- Wheel in the third of five reductions of a high-torque servo.
- Driven by a hardened 15-tooth pinion, module 0.3, 20 degrees, shifted out by 0.5 module, 9.9 mm away. Ratio 3.4 to 1.
- Seat: a 14-tooth steel pinion of module 0.3, same shift, with its teeth turned down to 4.5 mm across the tips. The wheel must drive it.
- Heights from the wheel's underside: one neighbouring wheel ends at −0.39 mm, another begins at 1.6 mm. Both overlap this one.
- The outside of the case's end wall is 9.4 mm from the axis.
- Torque 0.39 N m at stall, about a quarter of that in steady use; 630 rpm.
- Grease, closed case.
- Yearly need: 200,000.

Two neighbours leave 1.99 mm of height. A face of 1.21 mm keeps 0.39 mm clear on each side, so strength has to come from the material and not from width.

The tooth force at stall is 0.39 / 0.00765 = 51 N. On so narrow a face the contact pressure reaches about 1,650 MPa, far beyond brass. The wheel is therefore blanked from case-hardening steel strip, broached, hobbed and hardened.

It has 51 teeth, shifted in by half a module to suit the pinion, and is 15.6 mm across. That leaves 1.6 mm to the outside of the end wall for running room and plastic. Thinning the teeth by 0.03 mm gives the running play.

The hole fits over the 14 cut-down teeth and drives on their flanks. It grips only the tips, by 0.01 mm, to keep the wheel from working loose. That closes the pinion's bore by about 0.005 mm, which its 0.03 mm of running play on the pin allows.

The model, in build123d:

```python
"""Second wheel."""

import math
from build123d import *

STAGES = {1: (0.3, 10, 25, 1.21), 2: (0.3, 13, 53, 1.21), 3: (0.3, 15, 51, 1.21), 4: (0.3, 14, 52, 3.04), 5: (0.5, 12, 32, 4.5)}
SHIFT, BACKLASH, PRESSURE_ANGLE = 0.5, 0.03, 20  # pinions are shifted out and wheels in
STUB_D = {2: 4.2, 3: 4.7, 4: 4.5, 5: 6.6}  # the pinions' teeth are turned down to this where the wheel sits
STUB_PRESS, STUB_ROOT_PLAY = 0.01, 0.1  # a wheel grips the stub's tips only, which closes the running bore by 0.005
UP = (Align.CENTER, Align.CENTER, Align.MIN)


def tip_radius(stage, wheel):
    m, pinion_teeth, wheel_teeth, _ = STAGES[stage]
    return m * (wheel_teeth / 2 + 1 - SHIFT if wheel else pinion_teeth / 2 + 1 + SHIFT)


def tooth_gaps(module, teeth, shift, thinning, shallower=0):
    """The gaps between involute teeth, with a tooth on +x."""
    pitch_r, alpha = module * teeth / 2, math.radians(PRESSURE_ANGLE)
    base_r, root_r = pitch_r * math.cos(alpha), pitch_r + module * (shift - 1.25) + shallower
    start_r, end_r = max(base_r, root_r), pitch_r + module * (shift + 1.05)
    thickness = module * (math.pi / 2 + 2 * shift * math.tan(alpha)) - thinning

    def flank(r):
        roll = math.acos(min(base_r / r, 1))
        half = math.pi / teeth - thickness / (2 * pitch_r) - (math.tan(alpha) - alpha) + (math.tan(roll) - roll)
        return r * math.cos(half), r * math.sin(half)

    with BuildSketch() as gap:
        with BuildLine():
            side = Spline([flank(start_r + (end_r - start_r) * (k / 5) ** 1.5) for k in range(6)])
            if root_r < base_r:
                Line(flank(root_r), side @ 0)
            mirror(about=Plane.XZ)
            for r in (root_r, end_r):
                x, y = flank(r)
                ThreePointArc((x, y), (r, 0), (x, -y))
        make_face()
    with BuildSketch() as gaps:
        with PolarLocations(0, teeth, 180 / teeth):
            add(gap.sketch)
    return gaps.sketch


def stub_section(stage):
    """The hole that is pressed over a pinion's stub: tight on the tips, at size on the flanks and clear of the roots."""
    module, teeth, _, _ = STAGES[stage]
    with BuildSketch() as hole:
        Circle((STUB_D[stage] - STUB_PRESS) / 2)
        add(tooth_gaps(module, teeth, SHIFT, 0, shallower=STUB_ROOT_PLAY), mode=Mode.SUBTRACT)
    return hole.sketch


stage = 3

module, _, teeth, width = STAGES[stage]
with BuildPart() as wheel:
    Cylinder(tip_radius(stage, True), width, align=UP)
    extrude(stub_section(stage + 1), width, mode=Mode.SUBTRACT)
    extrude(tooth_gaps(module, teeth, -SHIFT, BACKLASH), width, mode=Mode.SUBTRACT)

result = wheel.part
```
